Shaft of a miniature brushless motor: up to 45,000 rpm, 11.5 mN m at stall. z = 0 is the lower bearing's outer end; mm.

- Two ball bearings 2 x 4 x 2, at z 0 to 2 and 8.1 to 10.1. Their inner rings are 2.6 across outside and must turn with the shaft. Each is pushed on from its own end.
- Ring magnet, bore 3.0, from z 2.3 to 8.8, bonded on from above. Its upper 0.9 is recessed to 5.9 across, round the upper bearing.
- Pinion with a 1.2 bore and a flat leaving 1.05, z 10.2 to 11.6, also bonded; 9 N sideways at z 11.0.
- The rotor is balanced as a unit.
- 3,000 a year.

Every diameter steps down from one collar, so each part slides on from its own end and meets a shoulder.

The collar is 3.6 across and sets the magnet's height. The magnet's seat is 2.98, leaving 0.02 for adhesive, and its upper end stops the upper bearing. Both bearing shoulders stay within the inner ring's 2.6, so they never touch a shield. The journals are ground to 2.002, a light press that makes the rings turn with the shaft.

The pinion's end is 1.18 across with a milled flat. Treated as a round of 1.03, it sees about 54 MPa in torsion at stall. The 9 N acts 0.8 from the journal and adds about 67 MPa in bending. Stainless 303 carries both without hardening and turns cleanly. Journals and pinion seat are ground after turning, since at 45,000 rpm any run-out is felt as vibration.

The model, in CadQuery:

```python
"""Rotor shaft."""

import cadquery as cq

SLIP = 0.02
LEAD_IN = 0.2
ROTOR_FIT = 0.002
MOTOR_BEARING_BORE, MOTOR_BEARING_WIDTH, MOTOR_BEARING_RING = 2, 2, 0.3
MAGNET_BORE = 3
Z_MAGNET = 7.1
Z_CAP = 4.8
Z_MOTOR_LOWER_BEARING, Z_MOTOR_UPPER_BEARING = Z_CAP, 12.9
Z_MOTOR_SEAT = Z_MOTOR_UPPER_BEARING + MOTOR_BEARING_WIDTH
ROTOR_COLLAR_D, PINION_SEAT_D, PINION_FLAT, MOTOR_PINION_L = 3.6, 1.2, 1.05, 1.4
Z_MOTOR_PINION = Z_MOTOR_SEAT + 0.1


def half_section(*corners):
    """The section of a turned piece, from (diameter, height) corners."""
    return cq.Workplane("XZ").polyline([(d / 2, z) for d, z in corners]).close()


def rotor_shaft_corners():
    """(diameter, height) from the lower end: journal, shoulder, collar, magnet seat, journal, pinion seat."""
    journal, hub, end, edge = MOTOR_BEARING_BORE + ROTOR_FIT, MAGNET_BORE - SLIP, PINION_SEAT_D - SLIP, LEAD_IN / 2
    shoulder, lower, magnet = MOTOR_BEARING_BORE + 2 * MOTOR_BEARING_RING, MOTOR_BEARING_WIDTH, Z_MAGNET - Z_MOTOR_LOWER_BEARING
    upper, pinion = Z_MOTOR_UPPER_BEARING - Z_MOTOR_LOWER_BEARING, Z_MOTOR_PINION - Z_MOTOR_LOWER_BEARING
    top = pinion + MOTOR_PINION_L
    return [(journal - 2 * edge, 0), (journal, edge), (journal, lower), (shoulder, lower), (shoulder, lower + edge), (ROTOR_COLLAR_D, lower + edge),
            (ROTOR_COLLAR_D, magnet), (hub, magnet), (hub, upper - LEAD_IN), (hub - 2 * LEAD_IN, upper),
            (journal, upper), (journal, pinion - edge), (journal - 2 * edge, pinion), (end, pinion), (end, top - edge), (end - 2 * edge, top)]


corners = rotor_shaft_corners()
top = corners[-1][1]
shaft = half_section((0, 0), *corners, (0, top)).revolve(360, (0, 0, 0), (0, 1, 0))

# the pinion's flat
flat = (
    cq.Workplane("XY")
    .box(PINION_SEAT_D, PINION_SEAT_D, MOTOR_PINION_L, centered=(True, False, False))
    .translate((0, PINION_FLAT - PINION_SEAT_D / 2 - SLIP / 2, top - MOTOR_PINION_L))
)

result = shaft.cut(flat)
```
